- Front end of a 0.4 kW servo motor: mounts it on a robot and holds the front bearing and shaft seal.
- Datum: mounting face, z = 0, positive toward the shaft end.
- Robot: 60 H7 bore, 10 mm deep, joint to be grease-tight; four M4 bolts on a 70 mm circle at 45°; 72 mm square available.
- Bearing 15 x 35 x 11, z -10.5 to 0.5; its outer ring must not shift. Seal 12 x 19 x 5, outer face at z 8.8.
- Stator frame: 60 mm square, face at z -20.5, bore 55.03, 3.35 deep to the stator's sheets. M3 screws at (±26.5, ±16.5) reach z -11.7; 2 mm dowel at (16.2, 27).
- Coil ends reach z -16.7, between radii 16 and 25.6.
- Loads: 291 N across the bearing, 74 N inward, 4.45 N m.
- Runs up to 100 K above room temperature.
- 20,000 a year.

The bracket needs true seats on one axis and a hollow for the coil ends. At 20,000 a year I die-cast it in A380 and turn the seats.

A 64 mm flange, 6 mm thick, takes the bolts. The 60 mm pilot has a groove with a 57 mm floor, which squeezes a 2 mm O-ring by a quarter. The 55.02 mm spigot slips into the frame and has its own O-ring groove.

The bearing sits in a hub with about 3 mm of wall, tied to the outer wall by six ribs. Its seat is 35.02 mm, which leaves a film for retaining compound. A retaining ring alone would leave 0.1 mm of play in its 1.6 mm groove; here it backs up the bond.

The hollow round the hub tapers by 2° for the core and clears the coil ends by about 0.3 mm. Eight small pockets in the flange face core out the heavy places beside the bolts.

The model, in build123d:

```python
"""Front bracket."""

import math
from build123d import *

BODY = 60
FLANGE, FLANGE_CORNER, FLANGE_T = 64, 7.5, 6
BOLT_CIRCLE, BOLT_HOLE = 70, 4.5  # M4 flange bolts of a 60 mm servo frame
SCOOP_X, SCOOP_Y, SCOOP_R = 24, 25.3, 5  # centre and radius of the corner scoops
PILOT_D, PILOT_H = 60, 6  # h7 pilot for the robot's 60 H7 bore
PILOT_RING = (57, 2)
PILOT_GROOVE = (2.2, 4.8)
PILOT_GROOVE_EDGE = 0.2  # both edges are broken, for the hand and the O-ring
BOSS_D, BOSS_H = 23.5, 8.8
BRACKET_L = 20.5
Z_FRAME = -BRACKET_L
CAST_EDGE = 1.5
NECK_FILLET = 0.6
BRACKET_DRAFT = 1
TIE_X = 26.5
TIE_Y = 16.5
TIE_TAP = 10
CAP_SCREW_X = 16.2
CAP_SCREW_Y = 27
LEAD_IN = 0.4
PITCH = {2: 0.4, 2.5: 0.45, 3: 0.5, 4: 0.7}
SPIGOT_L, SPIGOT_PLAY = 3.2, -0.02  # against the frame's bare 55 mm bore; the stator's shrink fit leaves it 0.03 over size, so the spigot slips in
SPIGOT_GROOVE, SPIGOT_GROOVE_DEPTH = (0.8, 2.1), 0.8
FRONT_SEAT_D = 55
DOWEL_DRILL, DOWEL_REAM = 1.85, 4
DOWEL_D = 2
FRONT_BEARING = (15, 35, 11)  # 6202
FRONT_BEARING_SEAT_D = FRONT_BEARING[1] + 0.02  # with the gap for the outer ring's bond
Z_FRONT_BEARING = -10.5
CIRCLIP_GROOVE_D = 37
CIRCLIP_GROOVE_W = 1.6
Z_HUB_END, HUB_D = -14.5, 40.6
BRACKET_ROOM_D, CORE_DRAFT, CORE_FILLET = 52, 2, 0.8
LUG_POCKETS, LUG_POCKET_D, LUG_POCKET_DEPTH = ((27.7, 17.6), (16.4, 28)), 3.6, 6.5
FACE_RECESS_D, Z_FACE_RECESS = 50, 3.5
RIBS, RIB_T, RIB_H = 6, 2.4, 11
RELIEF_D, RELIEF_H, THROAT_D = 29, 1, 17
LIP_SEAL = (12, 19, 5)
TOP = (Align.CENTER, Align.CENTER, Align.MAX)
CUT = Mode.SUBTRACT


def tan(degrees):
    return math.tan(math.radians(degrees))


def corners(x, y):
    return [(x, y), (-x, y), (-x, -y), (x, -y)]


def downward(z):
    return Plane(origin=(0, 0, z), x_dir=(1, 0, 0), z_dir=(0, 0, -1))


def outline(points, plane=Plane.XY, rounded=(), radius=0):
    """A polygon; the corners whose numbers are in rounded get the radius."""
    with BuildSketch(plane) as sketch:
        turn = sum(a[0] * b[1] - a[1] * b[0] for a, b in zip(points, [*points[1:], points[0]]))
        Polygon(*(points if turn > 0 else points[::-1]), align=None)
        if rounded:
            fillet([v for v in sketch.vertices() if any(math.dist((v.X, v.Y), points[k]) < 1e-6 for k in rounded)], radius)
    return sketch.sketch


def half_section(points, rounded=(), radius=0):
    """The section of a round piece, as (radius, z)."""
    return outline(points, Plane.XZ, rounded, radius)


def spigot_points(seat_d, z, play=SPIGOT_PLAY):
    """From the root of a spigot on the face z to its end, which points to -z."""
    r, floor = (seat_d - play) / 2, seat_d / 2 - SPIGOT_GROOVE_DEPTH
    near, far = (z - s for s in SPIGOT_GROOVE)
    return [(r, z), (r, near), (floor, near), (floor, far), (r, far), (r, z - SPIGOT_L + LEAD_IN), (r - LEAD_IN, z - SPIGOT_L)]


def corner_cuts(x, y, r, plane=Plane.XY):
    """Four notches that open to the corners, each rounded about (x, y)."""
    with BuildSketch(plane) as sketch:
        with Locations(*corners(x + 6, y + 6)):
            RectangleRounded(2 * (6 + r), 2 * (6 + r), r)
    return sketch.sketch


def body_section(half, edge, plane):
    """The motor's square, with its corners scooped out for the flange bolts."""
    with BuildSketch(plane) as sketch:
        Rectangle(2 * half, 2 * half)
        add(corner_cuts(SCOOP_X, SCOOP_Y, SCOOP_R - (half - BODY / 2)), mode=CUT)
        fillet([v for v in sketch.vertices() if max(abs(v.X), abs(v.Y)) > half - 1e-6], edge)
    return sketch.sketch


def drill_depth(d, thread):
    return round(thread + 2.5 * PITCH[d], 1)


def tapped(d, thread):
    """A blind thread, downward from the current locations."""
    Cylinder(d / 2, thread, align=TOP, mode=CUT)
    Cylinder((d - PITCH[d]) / 2, drill_depth(d, thread), align=TOP, mode=CUT)


def dowel_hole():
    """Reamed, downward from the current location; the drill goes a little deeper."""
    Cylinder(DOWEL_D / 2, DOWEL_REAM, align=TOP, mode=CUT)
    Cylinder(DOWEL_DRILL / 2, DOWEL_REAM + 0.6, align=TOP, mode=CUT)


def flange_outline(plane):
    half, flat = FLANGE / 2, FLANGE / 2 - FLANGE_CORNER
    return outline([(half, -flat), (half, flat), (flat, half), (-flat, half), (-half, flat), (-half, -flat), (-flat, -half), (flat, -half)], plane, range(8), 0.8)


def lug_pockets(stock=0.0):
    """They core out the heavy places beside the scoops, from the flange face."""
    r, draft = LUG_POCKET_D / 2, tan(4)
    with BuildPart() as pockets:
        with Locations(*[(x, y, stock) for at in LUG_POCKETS for x, y in corners(*at)]):
            Cone(r - LUG_POCKET_DEPTH * draft, r + stock * draft, LUG_POCKET_DEPTH + stock, align=TOP)
    return pockets.part


neck, end = BRACKET_L - FLANGE_T, Z_FRAME - SPIGOT_L
pilot, boss, groove = PILOT_D / 2 - 0.01, BOSS_D / 2, PILOT_RING[0] / 2
seat, z_seat = FRONT_BEARING_SEAT_D / 2, Z_FRONT_BEARING + FRONT_BEARING[2]
seal, z_seal = LIP_SEAL[1] / 2, BOSS_H - LIP_SEAL[2]
z_clip = Z_FRONT_BEARING - CIRCLIP_GROOVE_W
room, hub = BRACKET_ROOM_D / 2, HUB_D / 2
with BuildPart() as part:
    # flange and neck
    extrude(flange_outline(downward(0)), FLANGE_T, taper=2)
    extrude(body_section(BODY / 2 + neck * tan(BRACKET_DRAFT), CAST_EDGE, downward(-FLANGE_T)), neck, taper=BRACKET_DRAFT)
    fillet(part.faces().filter_by(Plane.XY).sort_by(Axis.Z)[1].inner_wires()[0].edges(), NECK_FILLET)
    # pilot with its O-ring groove, recessed face and seal boss
    revolve(half_section([(0, 0), (pilot, 0), (pilot, PILOT_GROOVE[0]), (groove, PILOT_GROOVE[0]), (groove, PILOT_GROOVE[1]), (pilot, PILOT_GROOVE[1]),
                          (pilot, PILOT_H - LEAD_IN), (pilot - LEAD_IN, PILOT_H), (FACE_RECESS_D / 2 + 0.4, PILOT_H), (FACE_RECESS_D / 2, Z_FACE_RECESS),
                          (boss + 0.3, Z_FACE_RECESS), (boss, BOSS_H), (0, BOSS_H)], (9, 10), 0.8), Axis.Z)
    chamfer([e for e in part.edges().filter_by(GeomType.CIRCLE) if abs(e.radius - pilot) < 1e-6 and round(e.center().Z, 3) in PILOT_GROOVE], PILOT_GROOVE_EDGE)
    # spigot
    revolve(half_section([(0, Z_FRAME), *spigot_points(FRONT_SEAT_D, Z_FRAME), (0, end)]), Axis.Z)
    # room for the coil ends, cored out round the bearing hub between ribs
    with BuildPart(mode=CUT) as core:
        revolve(half_section([(0, end), (room, end), (room + end * tan(CORE_DRAFT), 0), (hub - Z_HUB_END * tan(CORE_DRAFT), 0), (hub, Z_HUB_END), (0, Z_HUB_END)]), Axis.Z)
        with BuildSketch(downward(0)):
            with PolarLocations((room + hub) / 2, RIBS, 0):
                Rectangle(room - hub + 2, RIB_T + 2 * RIB_H * tan(CORE_DRAFT))
        extrude(amount=RIB_H, taper=CORE_DRAFT, mode=CUT)
        fillet([e for e in core.edges() if e.center().Z > 1 - RIB_H and (e.center().Z > -0.1 or e.geom_type != GeomType.LINE)], CORE_FILLET)
    # bearing seat, circlip groove and seal seat
    revolve(half_section([(0, Z_HUB_END), (seat + LEAD_IN, Z_HUB_END), (seat, Z_HUB_END + LEAD_IN), (seat, z_clip), (CIRCLIP_GROOVE_D / 2, z_clip),
                          (CIRCLIP_GROOVE_D / 2, Z_FRONT_BEARING), (seat, Z_FRONT_BEARING), (seat, z_seat), (RELIEF_D / 2, z_seat), (RELIEF_D / 2, z_seat + RELIEF_H),
                          (THROAT_D / 2, z_seat + RELIEF_H), (THROAT_D / 2, z_seal), (seal, z_seal), (seal, BOSS_H - LEAD_IN), (seal + LEAD_IN, BOSS_H), (0, BOSS_H)]), Axis.Z, mode=CUT)
    add(lug_pockets(), mode=CUT)
    with PolarLocations(BOLT_CIRCLE / 2, 4, 45):
        Cylinder(BOLT_HOLE / 2, FLANGE_T, align=TOP, mode=CUT)
    with Locations(downward(Z_FRAME)):
        with Locations(*corners(TIE_X, TIE_Y)):
            tapped(3, TIE_TAP)
        with Locations((CAP_SCREW_X, -CAP_SCREW_Y)):
            dowel_hole()

result = part.part
```
